Two wall skins of a 3-tonne welding positioner stand 80 mm apart, and their front gap has to be closed so that they act as one box. With x rearward from the tilt axis and z up from the floor, the skins' front edge runs from (-63, 1137) down to (385, 472), then straight down to a hollow leg whose top is at z = 155, and forward along that leg to x = 20. The skins will be trimmed to suit at the leg. Up to 77 kN enters the wall at its upper front corner, and a brace is welded on at the knee. The wall is painted and stands among weld spatter. Yearly need: 120.

The job is to tie two skins together along three straight runs, and to give the brace something solid to land on. Three separate flats would put welded joints at the knee and at the leg, just where the wall changes direction. One bent strip carries through both corners.

I use S235, 8 mm thick and 80 mm wide, laser-cut and bent on the press brake. It is thick enough to weld along both 10 mm skins. There are two bends, 34° at the knee and 90° above the leg, both the same way and both with an inside radius of 10 mm, so one tool does them. The skins' corners get the same 10 mm radius, and the edges stay flush for welding. The last run lies flat on the leg, which puts its outer face at z = 163.

The model, in CadQuery:

```python
"""Front strip, drawn lying on its side: x runs rearward from the tilt axis, y is the height above the floor, and z runs across the gap between the skins."""

from math import cos, radians, sin, tan
import cadquery as cq


def polar(r, angle, at=(0, 0)):
    return (at[0] + r * cos(radians(angle)), at[1] + r * sin(radians(angle)))


AXIS_Z = 1290
AXIS = (0, AXIS_Z)
FOOT_T = 15
STRIP_T = 8
STRIP_R = 10
TUBE_W = 80
TUBE_H = 140
RAIL_X = 20
KNEE_X = 385
RAIL_TOP = FOOT_T + TUBE_H + STRIP_T
SEAT_ANGLE, SEAT_DROP, SEAT_NOSE = 34, 92, 138  # the wall's sloping corner, measured from the tilt axis
NOSE = polar(-SEAT_NOSE, SEAT_ANGLE, polar(SEAT_DROP, SEAT_ANGLE - 90, AXIS))
KNEE = (KNEE_X, NOSE[1] - (KNEE_X - NOSE[0]) / tan(radians(SEAT_ANGLE)))

# centres of the two bends
KNEE_BEND = (KNEE_X - STRIP_R, KNEE[1] - STRIP_R * tan(radians(SEAT_ANGLE / 2)))
RAIL_BEND = (KNEE_X - STRIP_R, RAIL_TOP + STRIP_R)

inside = STRIP_R
outside = STRIP_R + STRIP_T

result = (
    cq.Workplane("XY")
    # inner face, from the nose down to the rail
    .moveTo(*NOSE)
    .lineTo(*polar(inside, SEAT_ANGLE, KNEE_BEND))
    .threePointArc(polar(inside, SEAT_ANGLE / 2, KNEE_BEND), polar(inside, 0, KNEE_BEND))
    .lineTo(*polar(inside, 0, RAIL_BEND))
    .threePointArc(polar(inside, -45, RAIL_BEND), polar(inside, -90, RAIL_BEND))
    .lineTo(RAIL_X, RAIL_TOP)
    # outer face, back up to the nose
    .lineTo(RAIL_X, RAIL_TOP - STRIP_T)
    .lineTo(*polar(outside, -90, RAIL_BEND))
    .threePointArc(polar(outside, -45, RAIL_BEND), polar(outside, 0, RAIL_BEND))
    .lineTo(*polar(outside, 0, KNEE_BEND))
    .threePointArc(polar(outside, SEAT_ANGLE / 2, KNEE_BEND), polar(outside, SEAT_ANGLE, KNEE_BEND))
    .lineTo(*polar(STRIP_T, SEAT_ANGLE, NOSE))
    .close()
    .extrude(TUBE_W)
)
```
